One piston rod has to move two jaws apart, equally and with constant force. This part links them. Datum: the piston's axis and the front face of the fixed tongue, which is 12 mm wide, with its two long front edges bevelled 0.8 mm.

Shut, each jaw's hardened roller (5.96 mm, tread 10.3 mm long) stands 10 mm from the axis and 3.5 mm ahead of the face. When the rod moves 5 mm forward, each roller must move 4 mm outward. One jaw gripping alone loads its roller with up to 564 N, anywhere in the travel.

The rod's nose is 7.94 mm with two flats 6.9 mm apart, 3.2 mm long, and an M5 thread 11 mm deep. It ends 4 mm ahead of the face when shut.

The part works inside pockets in the jaws, 12 mm high. Shut, they reach 17.5 mm from the axis, and from 6 mm behind the face to 15 mm ahead. Until the rollers are pinned, nothing else keeps the part square. 500 a year, greased.

For a constant ratio the slots are straight, leaning atan(4/5) = 38.7° from the axis. Rollers press hard on narrow lines, so the cam is 42CrMo4, milled, hardened to 52 HRC and ground only in the 6 mm slots.

It is 10 mm thick, leaving 1 mm above and below in the pockets, and 34.4 mm wide. The outer prong of each slot closes the jaw. It tapers to its tip, with 1.1 mm behind the roller when the jaw is open, but bends most round the slot's end, where it is 2.2 mm thick. With the jaw open, the load acts 10.7 mm from there: 564 × 10.7 / (10 × 2.2²/6) = 748 MPa. The tight curve raises this 1.22 times on its inner side, and the direct pull adds 564 / (10 × 2.2) = 26 MPa, so the peak is 748 × 1.22 + 26 = 939 MPa. Hardened steel carries that.

A 5 mm bridge joins the two wings. Its socket, 7 × 8.1 mm and 3 mm deep, keys on the rod's flats, and an M5 screw clamps it through the remaining 2 mm.

The wings reach back beside the tongue with a 12.6 mm throat. That 0.3 mm a side keeps the cam square while the jaws go on.

The part in build123d (millimetres):

```python
"""Cam. Lies flat, with the piston's axis along +Y."""

from math import atan2, degrees
from build123d import *

EDGE = 0.3  # broken edges and small lead-ins
M3, M4, M5 = 3, 4, 5
CLEARANCE_D = {M3: 3.4, M4: 4.5, M5: 5.5}
BODY_L = 27.5
PLATE_L = 7.5
TONGUE_L = 13.5
JAW_L = 30.5
JAW_GAP = 0.5  # to the plate
TIP_GAP = 10
JAW_TRAVEL = 4
PIN_PITCH = 20
PIN_BEHIND_TIP = 14
ROLLER_D = 6
CAM_T, BRIDGE_L = 10, 5
BRIDGE_GAP = 1  # to the tongue, jaws shut
CAM_W, WING_L, LOBE_R = 34.4, 5.5, 5.4
THROAT_W, THROAT_R, NECK_R, PRONG_R = 12.6, 2.3, 2.3, 0.2  # the throat squares the cam on the tongue until the pins are in
SLOT_OVERRUN = 0.2
SOCKET_W, SOCKET_H, SOCKET_R = 7, 8.1, 2.1  # keys on the rod's flats
STROKE = 5
CAM_SOCKET = 3
HEAD_L = PLATE_L + TONGUE_L
JAW_PIN_Z = JAW_L - PIN_BEHIND_TIP
SLOT_ANGLE = degrees(atan2(JAW_TRAVEL, STROKE))  # from the piston's axis
JAW_AT = BODY_L + PLATE_L + JAW_GAP
PIN_AT = JAW_AT + JAW_PIN_Z
CAM_AT = BODY_L + HEAD_L + BRIDGE_GAP
SLOT_START = (PIN_PITCH / 2, PIN_AT - CAM_AT)
DOWN = (Align.CENTER, Align.CENTER, Align.MAX)


def bored(d, depth, edge=0):
    """Flat-bottomed or through holes at the current locations, with a chamfered mouth."""
    Cylinder(d / 2, depth, align=DOWN, mode=Mode.SUBTRACT)
    if edge:
        Cone(d / 2, d / 2 + edge, edge, align=DOWN, mode=Mode.SUBTRACT)


def facing(origin, normal):
    """The place of a hole whose mouth looks along normal."""
    return Plane(origin, z_dir=normal).location


def cam_outline(stock=0):
    """Bridge and slotted wings, with grinding stock in the slots if asked. Origin: middle of the bridge's rear edge."""
    with BuildSketch() as outline:
        Rectangle(PIN_PITCH / 2, BRIDGE_L, align=Align.MIN)
        Rectangle(PIN_PITCH / 2 + JAW_TRAVEL, WING_L, align=(Align.MIN, Align.MAX))
        with Locations(Pos(*SLOT_START) * Rot(Z=SLOT_ANGLE - 90) * Pos(CAM_W / 2, 0)):
            SlotCenterToCenter(CAM_W, 2 * LOBE_R)
            SlotCenterToCenter(CAM_W + 2 * SLOT_OVERRUN, ROLLER_D - 2 * stock, mode=Mode.SUBTRACT)
        Rectangle(THROAT_W / 2, WING_L, align=(Align.MIN, Align.MAX), mode=Mode.SUBTRACT)
        with Locations((0, -WING_L)):
            Rectangle(CAM_W / 2, CAM_W, align=Align.MIN, mode=Mode.INTERSECT)
        fillet(outline.vertices().sort_by_distance((THROAT_W / 2, 0, 0))[0], THROAT_R)
        fillet(outline.vertices().sort_by_distance((TIP_GAP / 2, BRIDGE_L, 0))[0], NECK_R)
        fillet(outline.vertices().group_by(Axis.X)[-1] + outline.vertices().group_by(Axis.Y)[0], PRONG_R + stock)
        mirror(about=Plane.YZ)
    return outline.sketch


with BuildPart() as cam:
    extrude(cam_outline(), amount=CAM_T / 2, both=True)
    with BuildSketch(Plane.XZ):  # socket for the rod's nose
        RectangleRounded(SOCKET_W, SOCKET_H, SOCKET_R)
    extrude(amount=-CAM_SOCKET, mode=Mode.SUBTRACT)
    chamfer(cam.edges(Select.LAST).group_by(Axis.Y)[0], EDGE)
    with Locations(facing((0, 0, 0), (0, -1, 0))):
        bored(CLEARANCE_D[M5], BRIDGE_L)

result = cam.part
```
